Inside each pole of a 630 A breaker, a vacuum interrupter hangs by its copper stem. A bracket carries it, takes its current to the rear terminal and sheds heat to rising air.

Datum: the pole's vertical axis and the stem's upper end face.
- Stem: contact face 32 across, M12 thread on the axis; the screw comes from above with a 29 mm washer.
- Terminal: upright copper face, 52 across, 58 behind the axis, centred 27 up. The resin round it is flush and must not be loaded.
- Two M10 screws come through the terminal, level, 32 apart, and reach 24.5 beyond its face.
- Force: the closed contacts push the stem up with 2,430 N.
- Room: a round bore of radius 65.2, open above.
- Air at 40 °C; the pole loses about 20 W.
- 3,600 a year.

Current, force and heat all want a thick L: a floor over the stem and an upright against the terminal. Its section is constant, so it is sawn from an extruded profile of 6101-T6, an aluminium made for conductors. The contact faces are milled and silvered.

The floor is 18 x 56 mm, which carries 630 A / 1,008 mm² = 0.6 A/mm². The contact force bends it where it meets the upright: 2,430 N x 32 mm / 3,024 mm³ = 26 MPa. The upright is 26 thick, so both M10 have more than two diameters of thread.

Its back is milled down by 1 mm round a 50 mm pad. The pad bears on the copper alone, and the resin stays free. At 56 wide, the back corners lie 63.5 from the axis, inside the bore.

Three fins, 4.5 thick, rise 30 above the floor. The middle gap is 34, room for the 29 mm washer.

The model, in FreeCAD:

```python
"""Upper seat."""

import FreeCAD as App
import Part
from FreeCAD import Vector

FRONT = Vector(0, -1, 0)
UPPER_TERMINAL = 237 + 275
UPPER_FACE = 58  # from the pole's axis
SEAT_PAD_D = 50
SEAT_PAD_T = 1
TERMINAL_SCREW_X = (-16, 16)
SEAT_WIDE, SEAT_FRONT, SEAT_BACK, SEAT_FINS = 56, -36, 32, (-36, -21.5, 17)
UPPER_SEAT_Z = 485
UPPER_SEAT_T = 18


def upper_seat_blank():
    """A length of finned profile from which the interrupter hangs."""
    x = -SEAT_WIDE / 2
    points = [(SEAT_FRONT, 0), (UPPER_FACE, 0), (UPPER_FACE, 56), (SEAT_BACK, 56), (SEAT_BACK, UPPER_SEAT_T), (SEAT_FRONT, UPPER_SEAT_T)]
    section = Part.makePolygon([Vector(x, y, z) for y, z in points + points[:1]])
    seat = Part.Face(section).extrude(Vector(SEAT_WIDE, 0, 0))
    fins = [Part.makeBox(SEAT_WIDE, 4.5, 48, Vector(x, y, 0)) for y in SEAT_FINS]
    seat = seat.multiFuse(fins).removeSplitter()
    # all the edges that run the length of the profile
    seat = seat.makeFillet(1.5, [e for e in seat.Edges if e.BoundBox.XLength > SEAT_WIDE / 2])
    return seat.cut(Part.makeCylinder(6.75, UPPER_SEAT_T))


profile = upper_seat_blank()
face = UPPER_FACE
z = UPPER_TERMINAL - UPPER_SEAT_Z

centre = Vector(0, face, z)
around_pad = Part.makeCylinder(SEAT_WIDE, SEAT_PAD_T, centre, FRONT).cut(
    Part.makeCylinder(SEAT_PAD_D / 2, SEAT_PAD_T, centre, FRONT)
)
seat = profile.cut(around_pad)
for x in TERMINAL_SCREW_X:
    seat = seat.cut(Part.makeCylinder(5, face - SEAT_BACK, Vector(x, face, z), FRONT))

result = seat.removeSplitter()
Part.show(result)
```
